- Closes the open underside of a robot vacuum's exhaust duct and carries the duct on the chassis.
- Datum: robot's centre and floor; x left, y rear, mm.
- The ABS duct has 1.8 walls, with lower edges at height 31.2. Outer corners: (80.3, -14.8), (89.2, -9), (89.2, 38), (124, 38), (142.9, 24.1), (150.5, 26.3), (140.6, 59.9), (132.9, 57.6), (126, 54), (72.6, 54), (72.6, 0.8), (62, -4.2), (60.6, -8.7). Six of these corners are rounded, by 6 to 14.
- Air enters through the wall between the last and first corners, by an opening 16 wide from 31.2 up. It leaves between (150.5, 26.3) and (140.6, 59.9), where the duct is open.
- Chassis posts with 1.7 pilots end at height 29.4, at (56, -5.4) and (120, 30).
- Slight overpressure, warm air; the joint must stay tight for life.

The space between posts and duct sets the thickness: 31.2 - 29.4 = 1.8. A flat ABS plate fills it, follows the duct's outline, and can be welded to the duct because both are ABS. Weld and plate then last as long as the robot, with no seal to age. But an ultrasonic weld needs a ridge to melt evenly: flat on flat, the seam may leak. So the plate's top has a ridge 0.7 wide at the foot and 0.4 high, along the middle of the duct's 1.8 walls and broken at the inlet's opening. It melts and spreads under the duct's flat edge.

Tongues 1.2 wide and 1 high stand just inside the duct's walls, with 0.1 to spare. They place the duct for welding and stiffen the plate's edge. They leave out the inlet, where they would stand in the air's way, and stop 3 short of the open outlet.

Both posts lie outside the outline, so two ears reach out to them, 5.6 and 6.4 wide, with 2.5 holes for 2.2 mm screws. The screws bear on this plate alone and don't load the weld when they are tightened. Everything draws upward from a flat parting, so the mould is a simple two-plate one.

The model, in CadQuery:

```python
"""Exhaust floor."""

from math import radians, tan
import cadquery as cq

THIN_WALL = 1.8
SMALL_CLEAR = 2.5
DIRECTOR = (0.7, 0.4)  # width and height of the ridge that melts in an ultrasonic weld
BLOWER = (42.5, -40)
BLOWER_TURN, BLOWER_MOUTH, MOUTH_W = 163, (-18.5, -33), 21  # its mouth points rearward, past the roller's left end
EXHAUST_Z, EXHAUST_SCREWS, EXHAUST_END, EXHAUST_W = (29.4, 68.4), [(56, -5.4), (120, 30)], (151.8, 106.5), 35  # it ends behind the left grille


def rect(place, x0, x1, y0, y1):
    corners = [(x0, y0), (x1, y0), (x1, y1), (x0, y1)]
    return cq.Wire.makePolygon([cq.Vector(x, y, 0) for x, y in corners], close=True).moved(place)


def outline(*corners):
    """A polygon of corners (x, y) or (x, y, radius)."""
    wire = cq.Wire.makePolygon([cq.Vector(c[0], c[1], 0) for c in corners], close=True)
    face = cq.Face.makeFromWires(wire)
    for x, y, r in (c for c in corners if len(c) == 3):
        vertex = min(face.Vertices(), key=lambda v: (v.Center() - cq.Vector(x, y, 0)).Length)
        face = face.fillet2D(r, [vertex])
    return face.outerWire()


def on_rim(r, angle):
    """A place at radius r, with its -y pointing outward."""
    return cq.Location((0, 0, 0), (0, 0, angle)) * cq.Location((0, -r, 0))


BLOWER_OUTLET = cq.Location((*BLOWER, 0), (0, 0, BLOWER_TURN)) * cq.Location((*BLOWER_MOUTH, 0))  # -y points out of the mouth
MOUTH_GAP = 2.2


def exhaust_plan(by=0.0):
    """From the blower's mouth along the roller's left end, and out behind the wheel hood; it runs on past the duct's end."""
    corner = lambda place, x, y: (place * cq.Location((x, y, 0))).toTuple()[0][:2]
    end, inlet, outlet = on_rim(*EXHAUST_END), MOUTH_W / 2 - 0.2, EXHAUST_W / 2
    plan = outline(corner(BLOWER_OUTLET, -inlet, -MOUTH_GAP), (89.2, -9, 6), (89.2, 38), (124, 38, 10), (*corner(end, -outlet, 8), 6), corner(end, -outlet, -6), corner(end, outlet, -6),
                   (*corner(end, outlet, 8), 6), (126, 54, 10), (72.6, 54, 14), (72.6, 0.8), (62, -4.2), corner(BLOWER_OUTLET, inlet, -MOUTH_GAP))
    return plan.offset2D(by, "intersection")[0] if by else plan


def short_of_grille(by=0.0):
    return rect(on_rim(*EXHAUST_END), -150, 150, by, 200)


low, high = EXHAUST_Z[0], EXHAUST_Z[0] + THIN_WALL
width, height = DIRECTOR

plate = cq.Sketch().face(exhaust_plan()).face(short_of_grille(), mode="i")
floor = (
    cq.Workplane("XY", origin=(0, 0, low))
    .placeSketch(plate)
    .extrude(THIN_WALL)
    .pushPoints([(60, -5.4)])
    .slot2D(8 + 5.6, 5.6)
    .extrude(THIN_WALL)
    .pushPoints([(120, 35)])
    .slot2D(10 + 6.4, 6.4, 90)
    .extrude(THIN_WALL)
    .pushPoints(EXHAUST_SCREWS)
    .circle(SMALL_CLEAR / 2)
    .cutThruAll()
)

# tongues that locate the duct
tongue_plan = (
    cq.Sketch()
    .face(exhaust_plan(-THIN_WALL - 0.1))
    .face(exhaust_plan(-THIN_WALL - 1.3), mode="s")
    .face(short_of_grille(3), mode="i")
    .face(rect(BLOWER_OUTLET, -15, 15, -MOUTH_GAP - 4, 0), mode="s")
)
tongues = cq.Workplane("XY", origin=(0, 0, high)).placeSketch(tongue_plan).extrude(1)

# energy director under the middle of the duct's walls
welded_plan = (
    cq.Sketch()
    .face(exhaust_plan((width - THIN_WALL) / 2))
    .face(exhaust_plan((-width - THIN_WALL) / 2), mode="s")
    .face(short_of_grille(), mode="i")
    .face(rect(BLOWER_OUTLET, -8, 8, -MOUTH_GAP - 3, 0), mode="s")  # all but the inlet's opening
)
root = 1  # sunk into the floor, so that only the sloping sides stand proud
director = (
    cq.Workplane("XY", origin=(0, 0, high - root))
    .placeSketch(welded_plan)
    .extrude(root + height)
    .faces(">Z")
    .edges()
    .chamfer(height, height * tan(radians(35)))
)

result = floor.union(tongues).union(director)
```
